I need a small bracket that holds the end of a door stay in a tool box. There are four in each box, 48,000 a year: two on the frame, two on the door.

Each carries a shoulder screw with an M6 thread, 11 long, and a nut 10 across and 7 high. The screw's axis is 16 mm above the mounting sheet. Call the plane where its 8 mm shoulder bears zero. The rope pulls 120 N in a plane 2 mm in front of that.

On the door the mounting sheet is flat all round, and the pull lifts away from it at 40 degrees. On the frame only a strip from 17 to 40.5 mm behind the zero plane can carry the bracket, and the pull presses toward it at 50 degrees. Both sheets are 1.5 mm mild steel and get wet and salty.

One shape can serve all four places if its foot reaches the frame's strip. So this is a plain angle of 3 mm mild steel with a 40 x 40 foot, which covers 23 mm of that strip. It is welded on and powder coated together with the sheet.

The frame is the harder case, because the foot hangs free for the first 17 mm. There 92 N x 19 mm bends a section 40 wide and 3 thick, which gives 29 MPa.

The upright narrows from 40 to a 20 mm round head about the screw. Its hole is 6.6 mm, so the 8 mm shoulder bears on the face. The hole's edge is 6.7 mm from the bend, over two thicknesses, and keeps its shape when folded. The nut clears the foot by 7 mm.

At 48,000 a year a progressive die pays its way in handling. It carries the strip by the foot, whose far corners are rounded to 2 mm.

The part in CadQuery (millimetres):

```python
"""Stay anchor. The foot lies on z = 0 and runs toward -y; the screw's shoulder bears on y = 0."""

import math
import cadquery as cq

ANCHOR_T, ANCHOR_W, ANCHOR_FOOT, ANCHOR_HEAD, ANCHOR_EYE, ANCHOR_HOLE = 3, 40, 40, 20, 16, 6.6
CORNER_R = 2

bend = 2 * ANCHOR_T  # outer radius; the inner one is ANCHOR_T
c = math.sqrt(0.5)

# foot and bend, drawn from the side
anchor = (
    cq.Workplane("YZ")
    .moveTo(-ANCHOR_FOOT, 0)
    .lineTo(-bend, 0)
    .threePointArc((-bend + bend * c, bend - bend * c), (0, bend))
    .lineTo(-ANCHOR_T, bend)
    .threePointArc((-bend + ANCHOR_T * c, bend - ANCHOR_T * c), (-bend, ANCHOR_T))
    .lineTo(-ANCHOR_FOOT, ANCHOR_T)
    .close()
    .extrude(ANCHOR_W / 2, both=True)
    .edges("|Z")
    .fillet(CORNER_R)
)

# upright, tapering to the round head
upright = (
    cq.Workplane("XZ")
    .polyline([
        (-ANCHOR_W / 2, bend),
        (ANCHOR_W / 2, bend),
        (ANCHOR_HEAD / 2, ANCHOR_EYE),
        (-ANCHOR_HEAD / 2, ANCHOR_EYE),
    ])
    .close()
    .extrude(ANCHOR_T)
)
eye = cq.Workplane("XZ", origin=(0, 0, ANCHOR_EYE))
head = eye.circle(ANCHOR_HEAD / 2).extrude(ANCHOR_T)
hole = eye.circle(ANCHOR_HOLE / 2).extrude(ANCHOR_T)

result = anchor.union(upright).union(head).cut(hole)
```
